The 12 kg camera head of an outdoor robot stands above a thin plastic cover that must not carry it, so four supports, 400 a year, link the head's foot to a metal bridge below. Taking the bridge's 4 mm top plate as datum, with M6 clearance holes at the corners of a 148 mm square, the head's foot rests 81 mm above it and is held down by M6 bolts that reach 11 mm below that level. Each support passes a 19 mm hole in the cover, and takes 90 N sideways at its top, with up to 230 N of pull or push, when the robot hits a kerb at 3 g.

A plain round post does it: 6061-T6 bar, 16 mm in diameter, faced to 81 mm and tapped M6 at both ends on the lathe. In the 19 mm hole it has 1.5 mm all round, so the cover can shift and expand without touching it.

Taken as a cantilever, the post sees 90 × 81 = 7.3 N m at its foot. The section there, less the M6 hole, has about 394 mm³, so the stress is 18 MPa; the pull adds about 1 MPa. A thinner post would be strong enough too, but 16 mm gives the bolts a broad, square face to clamp on.

Both threads are 15 mm deep, more than the 11 mm of the head's bolts. The middle stays solid. The ends have 0.5 mm chamfers, and the two are alike, so the post can't be fitted upside down.

CAD program (CadQuery, mm):

```python
"""Post."""

import cadquery as cq

PITCH = {1.6: 0.35, 2: 0.4, 3: 0.5, 4: 0.7, 5: 0.8, 6: 1, 8: 1.25}  # ISO metric coarse
CORE = {3: 2.5, 4: 3.3, 5: 4.2, 6: 5, 8: 6.8}  # tap drills
BRIDGE_Z = 361
POST_D = 16
RISER_Z = 439
RISER_RECESS = (176, 10.5, 3)


def tapped(size, length):
    """A tapped hole with its drill point, running up from the origin."""
    d, depth = CORE[size], length + 3 * PITCH[size]
    return (
        cq.Workplane("XZ")
        .polyline([
            (0, 0),
            (size / 2, 0),
            (size / 2, length),
            (d / 2, length),
            (d / 2, depth),
            (0, depth + 0.3 * d),
        ])
        .close()
        .revolve(360, (0, 0), (0, 1))
    )


POST_L = RISER_Z + RISER_RECESS[2] - BRIDGE_Z
hole = tapped(6, 15)

result = (
    cq.Workplane("XY")
    .circle(POST_D / 2)
    .extrude(POST_L)
    .faces("<Z or >Z")
    .edges()
    .chamfer(0.5)
    .cut(hole)
    .cut(hole.mirror("XY", (0, 0, POST_L / 2)))
)
```
